- Closes a micro servo's gear room, holds the upper ends of two axes and mounts the servo.
- Datum: seam z = 0, gear pin x = y = 0. The case below is 23 x 11.5.
- Panel against z = 0: hole 23.4 x 11.9, two M2 screws 27.8 apart.
- Gear pin Ø1.2, up to z = 9.65.
- Output at x = -6: bush Ø5.08 knurled, z = 8.1 to 9.1, up to 60 N sideways; a Ø3.98 shaft passes out.
- Wheels at x = 0: Ø9.9 up to z = 3.35. At x = -6: Ø9.9 up to 1.7, Ø9.5 up to 6.5. Pinion at x = 0: Ø3.66 up to 7.85. Motor pinion at x = 5.7: Ø2.92 up to 1.5. Gears may rise 0.25.
- Stop pin head Ø1.8, 3.15 from the output axis, z = 6.5 to 7.8; stop it 100 degrees either side of -x against 67 N.
- Four thread-forming 1.2 screws at (±10.2, ±4.45), tips at z = 3.7 to 3.9.
- Lips on the case below, 0.8 high, locate the cover from inside: a half ring of radius 5.07 round the output axis, on its -x side; faces at y = ±4.8, from x = 5.2 to 8.2; a face at x = 10.55, 6 wide.
- Outdoor use; 300,000 yearly.

The tall gears stand only round two axes, so the cover is low over the motor, at 5.5 mm, and rises to 9.3 mm in a round tower and a small lobe. It is moulded in PA6, which fills the wall of about 0.6 mm beside the largest wheels.

The ears, 32 mm over all and 1.5 mm thick, belong to this piece, so side loads go from the bush straight to the panel.

The ceiling is 1.2 mm thick. A ring 0.4 mm high round the shaft leaves 0.6 mm of nylon over the bush. The pin reaches above the tower's top, so a Ø2.2 boss covers its end; the seat is 0.04 mm tight.

Two lugs hang from the ceiling with round seats that match the stop pin's head. The contact is about 1.5 x 1.0 mm, so 67 N makes 45 MPa. That is high for damp nylon, and acceptable only for rare contact.

Pilot holes of 1.0 mm run past the screw tips.

CAD program (FreeCAD, mm):

```python
"""Top cover. Heights are from the base of the case: the seam, z = 0 in the brief, is at 14.7 here."""

import FreeCAD as App
import Part
from FreeCAD import Vector
from math import cos, radians, sin, tan

LENGTH, WIDTH, CORNER_R, EDGE_R = 23, 11.5, 0.6, 0.3
UPPER_SEAM = 14.7
SHOULDER = 20.2
TOWER_TOP = 24
WALL = 0.9
DRAFT = 0.6
INSIDE_R = 0.25
LEAD_IN = 0.15
GAP = 0.15  # at a face that must stay clear
EAR_SPAN, EAR_T, EAR_R = 32, 1.5, 2
MOUNT_PITCH, MOUNT_D = 27.8, 2.2  # micro servo mount: two M2 screws, panel cut-out 23.4 x 11.9
TOWER_R, LOBE_R = 5.73, 3.2
RING_D, RING_TOP, SHAFT_HOLE_D = 6, 24.4, 4.2
BOSS_D, BOSS_TOP = 2.2, 25
ROOM_X1 = LENGTH / 2 - WALL
ROOM_W = WIDTH - 2 * WALL
SCREW_X, SCREW_Y = 10.2, 4.45
PILOT_D = 1
PILOT_TOP = SHOULDER - WALL
COLUMN_R = 1.35
SCREWS = [(x, y) for x in (-SCREW_X, SCREW_X) for y in (-SCREW_Y, SCREW_Y)]


class Gear:
    def __init__(self, module, teeth, foot, face):
        self.pitch_r = module * teeth / 2
        self.foot = foot  # height of the teeth's lower end in the case
        self.top = foot + face


MODULE = 0.3  # the shop's finest hob; the first three stages would be module 0.2
PIN_END_PLAY, SPINDLE_END_PLAY, OUTPUT_END_PLAY = 0.25, 0.1, 0.2  # of gears 1 and 3, of gear 2, and of the output; all are drawn at their lowest
WHEEL_GAP = 0.35  # between wheels that overlap: more than the lower one can rise
WHEEL_1 = Gear(MODULE, 31, UPPER_SEAM + GAP, 0.6)
WHEEL_2 = Gear(MODULE, 32, WHEEL_1.top + WHEEL_GAP, 0.6)
PINION_2 = Gear(MODULE, 8, WHEEL_2.top, 1.9)
WHEEL_3 = Gear(MODULE, 32, WHEEL_2.top + WHEEL_GAP, 1.3)
PINION_3 = Gear(MODULE, 10, WHEEL_3.top, 4.5)  # the last stage has 25 degree teeth, for their broad root
OUTPUT_WHEEL = Gear(MODULE, 30, PINION_2.top + SPINDLE_END_PLAY, 2.8)  # 200 MPa at the root at stall, 70 at the lasting load
PIN_X = 0
OUTPUT_X = PIN_X - PINION_3.pitch_r - OUTPUT_WHEEL.pitch_r
RUNNING_PLAY = 0.02
PIN_D = 1.2
PIN_TOP = 24.35
EDGE = 0.1
NYLON_PRESS = 0.04  # of the gear pin and the deck bush in their moulded seats
WHEEL_ROOM_R, OUTPUT_ROOM_R, PINION_ROOM_R = 5.12, 4.98, 2.2
CEILING = PINION_3.top + PIN_END_PLAY  # of tower and lobe
BUSH_BORE = 4
BUSH_D = 5
BUSH_L = 1
JOURNAL_D = BUSH_BORE - RUNNING_PLAY
STOP_HEAD_D = 1.8
STOP_R = 3.15
STOP_LUG_X = 2.6
STOP_ANGLE = 100


def polar(r, angle):
    return r * cos(radians(angle)), r * sin(radians(angle))


def outline(arcs, z, inset=0.0):
    """A closed wire of arcs (x, y, radius, start, end), joined by lines. Clockwise arcs are hollow."""
    points = []
    for x, y, r, start, end in arcs:
        r += -inset if end > start else inset
        points.append([Vector(x, y, z) + Vector(*polar(r, a), 0) for a in (start, (start + end) / 2, end)])
    edges = []
    for i, (start, middle, end) in enumerate(points):
        previous = points[i - 1][2]
        if previous.distanceToPoint(start) > 1e-6:
            edges.append(Part.LineSegment(previous, start).toShape())
        edges.append(Part.Arc(start, middle, end).toShape())
    return Part.Wire(edges)


def drafted(arcs, bottom, top):
    inset = (top - bottom) * tan(radians(DRAFT))
    return Part.makeLoft([outline(arcs, bottom), outline(arcs, top, inset)], True, True)


def drafted_disc(x, y, radius, bottom, top):
    height = top - bottom
    return Part.makeCone(radius, radius - height * tan(radians(DRAFT)), height, Vector(x, y, bottom))


def rounded_rectangle(length, width, r):
    x, y = length / 2 - r, width / 2 - r
    return [(x, y, r, 0, 90), (-x, y, r, 90, 180), (-x, -y, r, 180, 270), (x, -y, r, 270, 360)]


def room_outline(x0, x1):
    """The inside of the case between x0 and x1, less the columns round the screws at x1."""
    r = INSIDE_R + LEAD_IN
    y = ROOM_W / 2 - r
    reach = COLUMN_R + r  # from a column's axis to that of the rounding beside it
    return [
        (x0 + r, -y, r, 180, 270),
        (SCREW_X - reach, -y, r, 270, 360),
        (SCREW_X, -SCREW_Y, COLUMN_R, 180, 90),
        (x1 - r, -SCREW_Y + reach, r, 270, 360),
        (x1 - r, SCREW_Y - reach, r, 0, 90),
        (SCREW_X, SCREW_Y, COLUMN_R, 270, 180),
        (SCREW_X - reach, y, r, 0, 90),
        (x0 + r, y, r, 90, 180),
    ]


def fillet_level(shape, z, radius):
    """Round the edges that lie at height z."""
    return shape.makeFillet(radius, [e for e in shape.Edges if abs(e.CenterOfMass.z - z) < 1e-4])


def pocket(arcs, mouth, floor):
    """What a drafted core with a rounded end leaves between two heights."""
    return fillet_level(drafted(arcs, mouth, floor), floor, INSIDE_R)


cover = drafted(rounded_rectangle(LENGTH, WIDTH, CORNER_R), UPPER_SEAM, SHOULDER)
cover = fillet_level(cover, SHOULDER, EDGE_R)
ears = drafted(rounded_rectangle(EAR_SPAN, WIDTH, EAR_R), UPPER_SEAM, UPPER_SEAM + EAR_T)
cover = cover.fuse(ears).removeSplitter()

# tower over the output gear, lobe over the last pinion
cover = cover.fuse(drafted_disc(OUTPUT_X, 0, TOWER_R, UPPER_SEAM, TOWER_TOP)).removeSplitter()
cover = cover.fuse(drafted_disc(PIN_X, 0, LOBE_R, SHOULDER, TOWER_TOP)).removeSplitter()
cover = fillet_level(cover, TOWER_TOP, EDGE_R)
for x, diameter, top in ((OUTPUT_X, RING_D, RING_TOP), (PIN_X, BOSS_D, BOSS_TOP)):
    disc = drafted_disc(x, 0, diameter / 2, TOWER_TOP, top)
    cover = cover.fuse(fillet_level(disc, top, EDGE_R)).removeSplitter()

# Gear room, eased round the wheels and carried up into tower and lobe
cover = cover.cut(pocket(room_outline(OUTPUT_X, ROOM_X1), UPPER_SEAM, SHOULDER - WALL))
for x, radius, top in ((OUTPUT_X, WHEEL_ROOM_R, WHEEL_2.top + WHEEL_GAP + GAP), (PIN_X, WHEEL_ROOM_R, WHEEL_3.top + WHEEL_GAP + GAP),
                       (OUTPUT_X, OUTPUT_ROOM_R, CEILING), (PIN_X, PINION_ROOM_R, CEILING)):
    cover = cover.cut(drafted_disc(x, 0, radius, UPPER_SEAM, top))

# two lugs, each with a seat for the stop pin's head
seat_x = -polar(STOP_R, STOP_ANGLE)[0]
lug_x = OUTPUT_X + seat_x + GAP
lug_z = OUTPUT_WHEEL.top + OUTPUT_END_PLAY + EDGE
lug_h = CEILING - lug_z
lugs = Part.makeBox(STOP_LUG_X - seat_x, 2 * OUTPUT_ROOM_R, lug_h, Vector(lug_x, -OUTPUT_ROOM_R, lug_z))
lugs = lugs.cut(Part.makeBox(STOP_LUG_X - seat_x, JOURNAL_D, lug_h, Vector(lug_x, -JOURNAL_D / 2, lug_z)))
lugs = lugs.common(Part.makeCylinder(OUTPUT_ROOM_R, lug_h, Vector(OUTPUT_X, 0, lug_z)))
lugs = lugs.cut(Part.makeCylinder(BUSH_D / 2 + LEAD_IN, lug_h, Vector(OUTPUT_X, 0, lug_z)))
for side in (-1, 1):
    x, y = polar(-STOP_R, side * STOP_ANGLE)
    lugs = lugs.cut(Part.makeCylinder(STOP_HEAD_D / 2, lug_h, Vector(OUTPUT_X + x, y, lug_z)))
cover = cover.fuse(lugs).removeSplitter()

at_output = Vector(OUTPUT_X, 0, CEILING)
cover = cover.cut(Part.makeCylinder(BUSH_D / 2, BUSH_L, at_output))
cover = cover.cut(Part.makeCone(BUSH_D / 2 + LEAD_IN, BUSH_D / 2, LEAD_IN, at_output))
cover = cover.cut(Part.makeCylinder(SHAFT_HOLE_D / 2, RING_TOP - CEILING, at_output))

at_pin = Vector(PIN_X, 0, CEILING)
pin_seat_r = (PIN_D - NYLON_PRESS) / 2
pin_mouth_r = PIN_D / 2 + EDGE
cover = cover.cut(Part.makeCylinder(pin_seat_r, PIN_TOP - CEILING, at_pin))
cover = cover.cut(Part.makeCone(pin_mouth_r, pin_seat_r, pin_mouth_r - pin_seat_r, at_pin))

for x, y in SCREWS:
    cover = cover.cut(drafted_disc(x, y, PILOT_D / 2, UPPER_SEAM, PILOT_TOP))
    cover = cover.cut(Part.makeCone(PILOT_D / 2 + LEAD_IN, PILOT_D / 2 - LEAD_IN, 2 * LEAD_IN, Vector(x, y, UPPER_SEAM)))
for x in (-MOUNT_PITCH / 2, MOUNT_PITCH / 2):
    cover = cover.cut(Part.makeCylinder(MOUNT_D / 2, EAR_T, Vector(x, 0, UPPER_SEAM)))

result = cover.removeSplitter()
Part.show(result)
```
